A robot's column may turn a little more than a full circle because its end stop slides. This part is the rail for that stop.

Measured from the middle of the rail, along it:
- Two cast ears with 40 mm bores; inner faces at ±146, outer faces at about ±173.
- One ear has an M8 thread from above at 161, aimed at the rail's axis; its set screw can reach 14 mm below the rail's top.
- The sliding block has dry bushes, 40 mm bore, 60 long in all.
- Elastomer rings, 39 mm bore, sit on the rail against the ears.

In a crash the block is pushed along the rail with 34 kN, acting 60 mm above its axis. The rail must neither turn nor creep out. It sits in the open at the back of the robot's base. Need: 400 a year.

The off-axis push is what loads the rod: 34 kN x 60 mm = 2.04 kN m at most, and a 40 mm section has 6,280 mm³, so about 330 MPa. Plain mild steel would stay bent. 42CrMo4 bright bar, quenched and tempered, yields at 650 MPa or more and has room to spare.

The rod is 39.96 mm in diameter, ground over its whole length, because the dry bushes run on it and it has to slide through both ears. At 348 mm it ends about flush with their outer faces. Both ends have 1 mm chamfers, which lead it into the bores and through the tight elastomer rings. As it sits in the open, the ground rod is blackened and oiled against rust; the layer is only about 0.001 mm thick, so the fits stay.

One cross hole, 8.5 mm wide and 14 mm deep, lies 161 mm from the middle. The ear's M8 set screw drops into it and locks the rod against turning and sliding, so the rod needs no shoulder or thread.

The model, in CadQuery:

```python
"""Stop rod. It lies along z about its middle; y is up, and the ear with the set screw is at -z."""

import cadquery as cq

PLAY = 0.02
STOP_ROD = 20
STOP_GAP = 146
STOP_EAR = 30

STOP_ROD_HALF = STOP_GAP + STOP_EAR - 2
LOCK_D = 8.5
LOCK_DEPTH = 14

rod = (
    cq.Workplane("XY")
    .cylinder(2 * STOP_ROD_HALF, STOP_ROD - PLAY)
    .edges("%CIRCLE")
    .chamfer(1)
)

# the seat of the set screw, with a drill point
lock = (
    cq.Workplane("XY", origin=(0, STOP_ROD, -STOP_GAP - STOP_EAR / 2))
    .polyline([
        (0, -LOCK_DEPTH - 0.3 * LOCK_D),
        (LOCK_D / 2, -LOCK_DEPTH),
        (LOCK_D / 2, 0.5),
        (0, 0.5),
    ])
    .close()
    .revolve(360, (0, 0, 0), (0, 1, 0))
)

result = rod.cut(lock)
```
